Needed: 60,000 a year of a door under a floor robot's battery, opened with a screwdriver every few years.

Axes: nose toward −y, z up from the floor, origin under the axle's middle.
- The opening's walls lie about 0.2 mm outside these corners (x, y): −66, −31; 24.5, −31; 24.5, −91.2; −39, −91.2; −66, −76. The belly round it lies at z 12.
- Behind the rear edge the chassis has two ledges at z 14.3, each 10.6 mm wide, at x −42 and −2.
- Seats at z 15.8 with 2.05 mm pilot holes at (−35, −85) and (16, −85).
- A round well, 48 mm across, lies ahead at (0, −116.8). The opening runs into it between x −5 and 5.
- The 195 g pack rests on the inner face, at z 14.
- Nothing may stand below the belly, and it must be easy to prise out.

Two tabs at the rear and two screws at the front hold the hatch, so it tips in and needs only two fasteners. It is moulded in ABS as a 2 mm plate from z 12 to 14, flush with the belly outside and under the pack inside.

The tabs are 10 mm wide and reach 2 mm past the rear edge, over the chassis's ledges. They start 0.45 mm above the plate, which leaves 0.15 mm over the ledges for tipping. The mould's cavity rises under them past the plate's edge, so no slide is needed.

Round seats of 8.4 mm reach up to the screw bosses. The heads sink 2.2 mm, enough for a 2.6 mm tapping screw's head, over 1.6 mm of plastic. A 10 mm lip runs out to the round well, where a fingernail or a blade can lift it.

The model, in OpenSCAD:

```openscad
// Battery hatch.

$fn = 96;
eps = 0.01;

FRONT_BELLY_Z = 12;
CASTER_Y = -116.8;
CASTER_WELL_D = 48;
HATCH = [[-66, -31, 2], [24.5, -31, 2], [24.5, -91.2, 2], [-39, -91.2, 6], [-66, -76, 3]];  // x, y, corner radius
HATCH_SCREWS = [[-35, -85], [16, -85]];
HATCH_TABS = [-42, -2];
HATCH_SEAT_Z = 15.8;
HATCH_LIP = [-5, 5, -93.1, -90];  // at the caster well, to lift it by

top = FRONT_BELLY_Z + 2;
rear = HATCH[0][1];

function xy(c) = [c[0], c[1]];
function unit(v) = v / norm(v);

// A convex polygon of [x, y, radius] corners.
module poly(corners) {
    n = len(corners);
    hull()
        for (k = [0 : n - 1]) {
            p = xy(corners[k]);
            r = corners[k][2];
            a = unit(p - xy(corners[(k + n - 1) % n]));
            b = unit(xy(corners[(k + 1) % n]) - p);
            translate(p + (b - a) * r / abs(cross(a, b)))
                circle(r);
        }
}

module rect(x0, x1, y0, y1) {
    translate([x0, y0])
        square([x1 - x0, y1 - y0]);
}

module discs(places, d, z0, z1) {
    for (p = places)
        translate([p[0], p[1], z0])
            cylinder(d = d, h = z1 - z0);
}

module plate() {
    translate([0, 0, FRONT_BELLY_Z])
        linear_extrude(top - FRONT_BELLY_Z)
            difference() {
                union() {
                    poly(HATCH);
                    rect(HATCH_LIP[0], HATCH_LIP[1], HATCH_LIP[2], HATCH_LIP[3]);
                }
                translate([0, CASTER_Y])
                    circle(d = CASTER_WELL_D, $fn = 192);
            }
}

module tab() {
    rotate([90, 0, 90])
        linear_extrude(10, center = true)
            polygon([
                [rear - 3, top - eps], [rear, top - eps],
                [rear, top + 0.45], [rear + 2, top + 0.45],
                [rear + 2, top + 1.8], [rear - 3, top + 1.8]
            ]);
}

difference() {
    union() {
        plate();
        discs(HATCH_SCREWS, 8.4, top - eps, HATCH_SEAT_Z);
        // tabs
        for (x = HATCH_TABS)
            translate([x, 0, 0])
                tab();
    }
    discs(HATCH_SCREWS, 5.8, FRONT_BELLY_Z - eps, top + 0.2);
    discs(HATCH_SCREWS, 2.9, FRONT_BELLY_Z - eps, HATCH_SEAT_Z + eps);
}
```
